- Visible white cover over the steel deck plate of a shelf robot and over the cables that cross it.
- Datum: the plate's top, at its middle. The plate is 5 mm thick and about 439 x 489 mm, with bowed sides.
- Two columns, 196 x 28 mm, rise from the plate with their inner faces at y ±213. The cover is lowered over them from above.
- Round each column lies a steel trim, 2 mm thick and 260 mm wide, from y ±199 out to the cover's edge, which must end flush with the cover. Its opening is 0.6 mm larger than the column all round. Its M4 screws reach the plate at x ±116, y ±223.
- Further M4 threads in the plate: x ±187, y ±137.
- A cable plug in the middle, 38 mm across, sits 18 mm deep on its socket, rises to 19 mm and must not work loose.
- Room: a scanner's top 15 mm below the datum, a shelf 51 mm above it.
- Spills and wiping, no other load.
- 1,000 a year.

A bowed, rounded skin with sunk screws, at this volume, is a case for moulded ABS. The cover is an open box of 448 x 498 mm with 3 mm walls, drafted 1.5 degrees. It hangs 12 mm below the plate's top, so it hides the plate's edge and still clears the scanner by 3 mm.

The inside of its roof is 22 mm up, 3 mm over the plug, which therefore can't slip off.

The column openings are 1 mm larger all round, so the cover passes down the columns. Beds 2 mm deep take the trims, which narrow those gaps to 0.6 mm.

Four sunk wells stand on the plate and carry the cover's screws; four tubes pass the trims' screws. A moulding this long scatters in length, so the holes for M4 are 5.6 mm wide and leave 0.8 mm each way. In the wells, 9 mm wide, the 7.6 mm head of an M4 button screw leaves a little less, 0.7 mm.

The part in build123d (millimetres):

```python
"""Deck cover, drawn at its height in the robot: z = 0 is the floor, and the plate's top, the datum, is at z = 275."""

import functools
import math
from build123d import *

SIDES = (-1, 1)
QUARTERS = [(sx, sy) for sy in SIDES for sx in SIDES]
DRAFT = 1.5
BOSS_DRAFT = 0.75
DECK_PLAN = dict(half_x=224, half_y=249, front_bow=2000, side_bow=1400, corner=72)
DECK_Z0, DECK_Z1, DECK_WALL = 263, 300, 3
DECK_PLATE_Z, DECK_PLATE_T = 270, 5
DECK_SCREW, DECK_WELL_D, DECK_HOLE_D = (187, 137), 9, 5.6  # wide holes: the moulding's length scatters
COLLAR_HALF, COLLAR_Y, COLLAR_T, COLLAR_SCREW = 130, 199, 2, (116, 223)
COLUMN_W = 196
COLUMN_D = 28
COLUMN_Y = 213
COLUMN_Z = DECK_PLATE_Z + DECK_PLATE_T
COLUMN_R = 7


def bowed(half_x, half_y, front_bow, side_bow, corner, inset=0, z=0, lean=0):
    """A square with bowed sides and round corners. With lean: its front half, whose sides are widest that far behind the middle."""
    front, side = Vector(0, front_bow - half_y), Vector(half_x - side_bow, lean)
    a, b, span = front_bow - corner, side_bow - corner, (side - front).length
    way = (side - front) / span
    along = (a * a - b * b + span * span) / (2 * span)
    hub = front + way * along + Vector(-way.Y, way.X) * math.sqrt(a * a - along * along)
    p, q = [hub + (hub - centre).normalized() * (corner - inset) for centre in (front, side)]
    end = Vector(side.X + side_bow - inset, lean)
    with BuildSketch(Plane.XY.offset(z)) as outline:
        with BuildLine():
            ThreePointArc((-p.X, p.Y), (0, inset - half_y), p)
            for s in SIDES:
                RadiusArc((s * p.X, p.Y), (s * q.X, q.Y), -s * (corner - inset))
                RadiusArc((s * q.X, q.Y), (s * end.X, end.Y) if lean else (s * q.X, -q.Y), -s * (side_bow - inset))
                if not lean:
                    RadiusArc((s * q.X, -q.Y), (s * p.X, -p.Y), -s * (corner - inset))
            if lean:
                Line(end, (-end.X, end.Y))
            else:
                ThreePointArc((-p.X, -p.Y), (0, half_y - inset), (p.X, -p.Y))
        make_face()
    return outline.sketch


def slope(height, angle=DRAFT):
    return height * math.tan(math.radians(angle))


def bosses(on, spots, d, height, hole=0):
    """Tapered bosses with their tips on a plane and their roots height behind it."""
    with BuildPart() as part:
        with Locations(on), Locations(*spots):
            Cone(d / 2 + slope(height, BOSS_DRAFT), d / 2, height, align=(Align.CENTER, Align.CENTER, Align.MAX))
            if hole:
                Cone(hole / 2 - slope(height, 0.55), hole / 2, height, align=(Align.CENTER, Align.CENTER, Align.MAX), mode=Mode.SUBTRACT)
    return part.part


@functools.cache
def deck_body(depth=0):
    """The deck as a solid, depth under its skin, with the beds of the two collars sunk in its top."""
    below, top = (5 if depth else 0), DECK_Z1 - depth
    with BuildPart() as body:
        loft([bowed(**DECK_PLAN, inset=depth + slope(z - DECK_Z0), z=z) for z in (DECK_Z0 - below, top)], ruled=True)
        fillet(body.edges().group_by(Axis.Z)[-1], 1.5)
        with BuildSketch(Plane.XY.offset(top - COLLAR_T)):
            with Locations(*[(0, s * (COLLAR_Y + 50)) for s in SIDES]):
                RectangleRounded(2 * (COLLAR_HALF + 0.4 + depth), 2 * (50.4 + depth), 8.4 + depth)
        extrude(amount=5, mode=Mode.SUBTRACT)
    return body.part


DECK_SCREWS = [(sx * DECK_SCREW[0], sy * DECK_SCREW[1]) for sx, sy in QUARTERS]
COLLAR_SCREWS = [(sx * COLLAR_SCREW[0], sy * COLLAR_SCREW[1]) for sx, sy in QUARTERS]


def column_outline(inset=0, on=Plane.XY):
    """The column's envelope: well rounded at its outer face, nearly square at the inner one."""
    with BuildSketch(Plane(on) if isinstance(on, Location) else on) as outline:
        with Locations((0, COLUMN_D / 2)):
            Rectangle(COLUMN_W - 2 * inset, COLUMN_D - 2 * inset)
        fillet(outline.vertices().group_by(Axis.Y)[-1], COLUMN_R - inset)
        fillet(outline.vertices().group_by(Axis.Y)[0], max(1.5 - inset, 0.8))
    return outline.sketch


seat = Plane.XY.offset(COLUMN_Z).reverse()
with BuildPart() as cover:
    add(deck_body())
    add(deck_body(DECK_WALL), mode=Mode.SUBTRACT)
    add(bosses(seat, DECK_SCREWS, DECK_WELL_D + 4, DECK_Z1 - COLUMN_Z - 1))
    add(bosses(seat, COLLAR_SCREWS, DECK_HOLE_D + 4, DECK_Z1 - COLUMN_Z - COLLAR_T - 1))
    add(bosses(seat.offset(-DECK_WALL), DECK_SCREWS, DECK_WELL_D, DECK_Z1 - COLUMN_Z), mode=Mode.SUBTRACT)
    add(bosses(seat.offset(1), COLLAR_SCREWS, DECK_HOLE_D, DECK_Z1 - COLUMN_Z + 2), mode=Mode.SUBTRACT)
    with Locations(*[(x, y, COLUMN_Z) for x, y in DECK_SCREWS]):
        Cylinder(DECK_HOLE_D / 2, 10, mode=Mode.SUBTRACT)
    for s in SIDES:
        extrude(column_outline(-1, Plane.XY.offset(DECK_Z1 - COLLAR_T - DECK_WALL - 1) * Rot(0, 0, 90 - 90 * s) * Pos(0, COLUMN_Y)), 8, mode=Mode.SUBTRACT)

result = cover.part
```
